The last axis of a hollow robot wrist is driven by this gear, which turns the input sleeve of a strain-wave reducer while a Ø38 tube passes through its middle at another speed. With z = 0 on the shoulder inside that sleeve, the sleeve's Ø44 seat ends at z = 8 and its outside is Ø50; the pinion has module 1, 25 teeth and a 20° pressure angle, stands 37.5 off the axis from z = 10 to 22, and the pair may have 0.08 of backlash. The room is Ø58 up to z = 24 and greased, the gear takes 2.6 N·m at peak and 3,000 rpm, and 300 are made a year.

The centre distance gives 50 teeth: pitch diameter 50, tip 52, inside a room of 58. The bore is 39, so the Ø38 tube has 0.5 mm all round, and 4.25 mm is left under the teeth.

There is no room for a key or screws in so thin a ring, so the hub is pressed in. It is Ø44.04 in a 44 seat and 11 long, which sets the gear by the shoulder and keeps its teeth 3 mm clear of the sleeve's end. At about 12 MPa over 8 mm of seat, the fit holds 0.12 × 12 × π × 44 × 8 = 1.6 kN, or 35 N·m at its radius, against 2.6.

The teeth are 10 wide, 1 mm inside the pinion's at each end. They are hobbed in 16MnCr5 and case hardened against wear. The hub is ground last, since hardening would spoil a fit of hundredths.

The part in CadQuery (millimetres):

```python
"""J6 gear. Its hub is pressed into the J6 reducer's hollow input, down to a shoulder. Here z = 0 is the teeth's lower face, 11 above that shoulder."""

import math
import cadquery as cq

J6_MODULE = 1
J6_GEAR_TEETH = 50
J6_BACKLASH = 0.04
J6_GEAR_W = 10
J6_BORE = 39
J6_HUB_SEAT, J6_HUB_FIT, J6_HUB_L = 44, 0.04, 11  # the gear's hub is pressed into its input


def polar(radius, angle):
    return radius * math.cos(math.radians(angle)), radius * math.sin(math.radians(angle))


def flank(module, teeth, backlash):
    """(radius, half the tooth's angle) from root to tip of a 20 degree involute."""
    pitch = module * teeth / 2
    base, root, tip = pitch * math.cos(math.radians(20)), pitch - 1.25 * module, pitch + module

    def involute(r):
        angle = math.acos(min(base / r, 1))
        return math.tan(angle) - angle

    half = (math.pi * module / 2 - backlash) / (2 * pitch) + involute(pitch)
    return [(r, math.degrees(half - involute(r))) for r in (root + (tip - root) * k / 4 for k in range(5))]


def gear(module, teeth, backlash):
    """A spur gear's section, with a tooth on +x."""
    side = flank(module, teeth, backlash)
    section = cq.Workplane("XY")
    for k in range(teeth):
        mid = 360 * k / teeth
        rise, fall = [polar(r, mid - a) for r, a in side], [polar(r, mid + a) for r, a in side[::-1]]
        section = (
            section.spline(rise)
            .threePointArc(polar(side[-1][0], mid), fall[0])
            .spline(fall)
            .threePointArc(polar(side[0][0], mid + 180 / teeth), polar(side[0][0], mid + 360 / teeth - side[0][1]))
        )
    return section.close()


hub = (
    cq.Workplane("XY")
    .circle((J6_HUB_SEAT + J6_HUB_FIT) / 2)
    .extrude(-J6_HUB_L)
    .faces("<Z")
    .edges()
    .chamfer(0.4)
)

wheel = (
    gear(J6_MODULE, J6_GEAR_TEETH, J6_BACKLASH)
    .extrude(J6_GEAR_W)
    .union(hub)
    .faces("<Z")
    .workplane()
    .hole(J6_BORE)
    .faces("<Z")
    .edges(cq.selectors.RadiusNthSelector(0))
    .chamfer(0.4)
)

result = wheel
```
